When a child drags a toy by its cable, a pull of up to 50 N must stop at this piece and not reach the solder joints. The cable is flat, with four cores side by side, 4.8 mm wide and 1.2 mm thick. It crosses three ribs, 5 mm apart, between two bosses; the boss tops are the datum. The outer ribs end 0.9 mm below it and the middle rib 2.9 mm below. The bosses stand 12 mm apart across the cable, leave 5.9 mm between them at the top, and take 2.9 mm tapping screws. It goes on after the cable is laid, must not cut the insulation, and is used at both ends of each cable: 100,000 a year.

Squeezing alone would need a hard grip on soft insulation. The step in the ribs lets the cable weave as well, so friction at the bends shares the pull.

The clamp is a plate of 13 x 19 x 2 mm that lands on the bosses. A round tongue of 3 mm radius dips 2 mm below it and pushes the cable down to the middle rib. At all three ribs 0.9 mm is left for a 1.2 mm cable, so each pinches by 0.3 mm. Because the plate stops on the bosses, the pinch does not depend on how hard the screws are driven.

The tongue is 5.4 mm long and drops between the bosses with about 0.2 mm each side. A small pocket above it keeps the section near 2 mm, so it does not sink.

I mould it in ABS, which is tough round its two 3.2 mm screw holes. The mould parts at the seat, so the edges that the cable passes there must be free of flash.

CAD program (FreeCAD, mm):

```python
"""Cable clamp. Its round tongue goes down between the bosses and bends the cable below the tops of the outer ribs."""

import math
import FreeCAD as App
import Part
from FreeCAD import Vector

DRAFT = 1
CLEAR_D = 3.2
CORE_D = 1.2
CLAMP_SIZE = (13, 19, 2)
CLAMP_SCREW_Y = 6
CLAMP_DIP = 2
TONGUE_R = 3


def tan(degrees):
    return math.tan(math.radians(degrees))


def both(x, y, z=0):
    """A place and its twin across the centre line."""
    return [Vector(x, -y, z), Vector(x, y, z)]


def rounded_rectangle(length, width, corner, z):
    """A closed outline with round corners, centred on the z axis."""
    x, y = length / 2 - corner, width / 2 - corner
    centres = [(x, y), (-x, y), (-x, -y), (x, -y)]
    arcs = [
        Part.makeCircle(corner, Vector(cx, cy, z), Vector(0, 0, 1), 90 * i, 90 * (i + 1))
        for i, (cx, cy) in enumerate(centres)
    ]
    edges = []
    for arc, following in zip(arcs, arcs[1:] + arcs[:1]):
        start = arc.valueAt(arc.LastParameter)
        end = following.valueAt(following.FirstParameter)
        edges += [arc, Part.makeLine(start, end)]
    return Part.Wire(edges)


def block(length, width, z0, z1, corner, taper=DRAFT):
    """A block that has its size at z0 and narrows toward z1."""
    inset = abs(z1 - z0) * tan(taper)
    foot = rounded_rectangle(length, width, corner, z0)
    end = rounded_rectangle(length - 2 * inset, width - 2 * inset, corner - inset, z1)
    return Part.makeLoft([foot, end], True, True)


tongue_length = 4 * CORE_D + 0.6
half_width = math.sqrt(TONGUE_R**2 - (TONGUE_R - CLAMP_DIP) ** 2)
left = Vector(-half_width, -tongue_length / 2, 0)
bottom = Vector(0, -tongue_length / 2, -CLAMP_DIP)
right = Vector(half_width, -tongue_length / 2, 0)
profile = Part.Wire([Part.Arc(left, bottom, right).toShape(), Part.makeLine(right, left)])
tongue = Part.Face(profile).extrude(Vector(0, tongue_length, 0))

clamp = tongue.fuse(block(*CLAMP_SIZE[:2], 0, CLAMP_SIZE[2], 2)).removeSplitter()
clamp = clamp.cut(block(2.6, 2.6, CLAMP_SIZE[2], 0, 0.8, taper=5))
for place in both(0, CLAMP_SCREW_Y):
    clamp = clamp.cut(Part.makeCylinder(CLEAR_D / 2, CLAMP_SIZE[2], place))

result = clamp.removeSplitter()
Part.show(result)
```
